The 40 mm rod of a robot's spring counterbalance slides in and out through an end plate, and this part guides it there, with up to 500 N sideways, and keeps foam dust out. It holds a bought bush, 40 × 44 × 50 mm, and a rod wiper, 40 × 50 × 7 mm, and sits in a 56 mm bore through the plate, which is 20 mm thick; measured from the plate's outer face, the rod's end fitting comes as near as 25 mm outside, before it is linked to the arm. Inside, a loose spring seat with a 55.1 mm bore, 30 mm long, lies against the plate and must be centred on the rod. Yearly need: 300.

One sleeve does three jobs: it fits the plate, carries bush and wiper, and centres the spring seat. All of them depend on a common axis, so it is turned from C45, with the seat and the bore cut in one chucking.

The middle 20 mm measure 56.05 mm, a press fit in the plate. Outside, a collar 68 mm across and 10 mm thick stops it; it stays 15 mm clear of the rod's end fitting. Inside, a tail of 55 mm diameter runs on for 30 mm, through the full length of the spring seat, which slides over it.

The 44 mm bore is 53 mm long and takes the whole bush. The outer 7 mm widen to 50 mm for the wiper, so dust is stripped off before it reaches the bush.

Over the bush, 500 N make only 500 / (40 × 50) = 0.25 MPa. The sleeve is blackened.

CAD program (OpenSCAD, mm):

```openscad
// Rod guide.

$fn = 96;

LEAD_IN = 0.5;
PRESS = 0.05;  // on the diameter of what is pressed in

can_plate = 20;

guide_d = 56;
guide_long = 50;
guide_collar = [68, 10];  // diameter, length
bush_d = 44;
wiper = [50, 7];  // diameter, length

wiper_z = guide_collar[1] - wiper[1];

// (diameter, z), up the outside and back down the bore
guide_profile = [
    [guide_d - 1 - 2 * LEAD_IN, -guide_long],
    [guide_d - 1, -guide_long + LEAD_IN],
    [guide_d - 1, -can_plate],
    [guide_d + PRESS, -can_plate],
    [guide_d + PRESS, 0],
    [guide_collar[0] - 2 * LEAD_IN, 0],
    [guide_collar[0], LEAD_IN],
    [guide_collar[0], guide_collar[1] - LEAD_IN],
    [guide_collar[0] - 2 * LEAD_IN, guide_collar[1]],

    [wiper[0] + 2 * LEAD_IN, guide_collar[1]],
    [wiper[0], guide_collar[1] - LEAD_IN],
    [wiper[0], wiper_z],
    [bush_d + 2 * LEAD_IN, wiper_z],
    [bush_d, wiper_z - LEAD_IN],
    [bush_d, -guide_long + LEAD_IN],
    [bush_d + 2 * LEAD_IN, -guide_long],
];

// Revolves (diameter, z) about the z axis.
module turned(profile) {
    rotate_extrude()
        polygon([for (p = profile) [p[0] / 2, p[1]]]);
}

turned(guide_profile);
```
